Beside a foam conveyor, a photocell looks across at passing blocks and needs a mount that also shelters it from falling scrap and knocks. Two separate side plates, welded to the mount's edges, make it a box. The mount hangs on the end of a horizontal 30 mm square arm; taking that arm's axis and end face as datums, the cell's axis lies 152 mm higher, its body stands 185 mm out from the face toward the conveyor and reaches 22 mm above its axis, and blocks pass 300 mm from the face. Two M4 screws 30 mm apart, one above the other, hold the cell, a clip holds its cable straight below it, with one M4 screw 45 mm above the arm's axis and 10 mm to one side, and 80 are needed a year.

One fold gives both things asked for: an upright back that carries the cell, and a roof over it. I use 2 mm S235, laser-cut and folded, 150 wide. The front stays open, so nothing blocks the beam.

The roof reaches 250 from the back. That covers the 185 mm cell with some 60 to spare, and stays about 50 clear of passing blocks. The back is 281 high and begins 95 below the arm's axis, so the arm can be welded well inside the sheet. The roof's underside then clears the cell's body by 10.

All three holes are 4.5, for M4 screws. Two lie on the centre line, 232 and 262 above the lower edge. The third, for the cable clip, is at 140 and 10 to one side, so the cable hangs clear below the cell.

The model, in build123d:

```python
"""Photocell hood. Back and roof; the box is open toward the conveyor, on +X.

+Y is up, and Z runs across the width. The origin lies on the back's lower edge, at one side and in mid-thickness:
the arm's end face is at x = 1, and its axis at y = 95, z = 75.
"""

import math
from build123d import *

X = Vector(1, 0, 0)
Z = Vector(0, 0, 1)
BOTH = (-1, 1)
CLEAR = {4: 4.5, 5: 5.5, 6: 6.6, 8: 9, 10: 11, 12: 13, 14: 15.5, 16: 18}  # clearance holes
GUARD_T = 2
CLIP = (10, 4, 1)
EYE_CLIP_Z = 735
EYE_Z = 842
EYE_BOX = (150, 250, 280)
EYE_BOX_Z = 595
EYE_SCREWS = 30
UP = (Align.CENTER, Align.CENTER, Align.MIN)


def at(point, way=Z, x=None):
    """A place: the piece's origin at point, its Z along way, its X along x."""
    return Plane(origin=Vector(point), x_dir=x, z_dir=way).location


def rod(d, points, way, length, mode=Mode.ADD):
    with Locations(*[at(point, way) for point in points]):
        Cylinder(d / 2, length, align=UP, mode=mode)


def holes(d, points, way, depth):
    rod(d, points, way, depth, Mode.SUBTRACT)


def folds(line, t, radii=None):
    """Each bend of a strip: where it starts and ends on the middle line, its centre, angle and inside radius."""
    points, found = [Vector(*p) for p in line], []
    for k, (a, b, c) in enumerate(zip(points, points[1:], points[2:])):
        into, out, inside = (b - a).normalized(), (c - b).normalized(), radii[k] if radii else t
        angle = math.atan2(into.cross(out).Z, into.dot(out))
        back = (inside + t / 2) * abs(math.tan(angle / 2))
        found.append((b - into * back, b + out * back, b - into * back + Z.cross(into) * math.copysign(inside + t / 2, angle), math.degrees(angle), inside))
    return found


def strip_section(line, t, radii=None):
    first, last = [Vector(*p) for p in line[:2]], [Vector(*p) for p in line[-2:]]
    edges, ends = [], []
    for side in BOTH:
        here = begin = first[0] + Z.cross((first[1] - first[0]).normalized()) * side * t / 2
        for start, _, centre, angle, inside in folds(line, t, radii):
            radial = (start - centre).normalized() * (inside + t / 2 - side * math.copysign(t / 2, angle))
            arc = [centre + radial.rotate(Axis.Z, angle * k / 2) for k in range(3)]
            if (arc[0] - here).length > 1e-4:
                edges.append(Edge.make_line(here, arc[0]))
            edges.append(Edge.make_three_point_arc(*arc))
            here = arc[2]
        finish = last[1] + Z.cross((last[1] - last[0]).normalized()) * side * t / 2
        edges.append(Edge.make_line(here, finish))
        ends.append((begin, finish))
    return Face(Wire(edges + [Edge.make_line(a, b) for a, b in zip(*ends)]))


def strip(line, t, width, radii=None):
    extrude(strip_section(line, t, radii), amount=width, dir=Z)


EYE_HOOD = [(0, 0), (0, EYE_BOX[2]), EYE_BOX[1:]]

with BuildPart() as hood:
    strip(EYE_HOOD, GUARD_T, EYE_BOX[0])
    holes(CLEAR[4], [(-GUARD_T, EYE_Z - EYE_BOX_Z + s * EYE_SCREWS / 2, EYE_BOX[0] / 2) for s in BOTH], X, 2 * GUARD_T)
    holes(CLEAR[4], [(-GUARD_T, EYE_CLIP_Z - EYE_BOX_Z, EYE_BOX[0] / 2 + CLIP[0])], X, 2 * GUARD_T)

result = hood.part
```
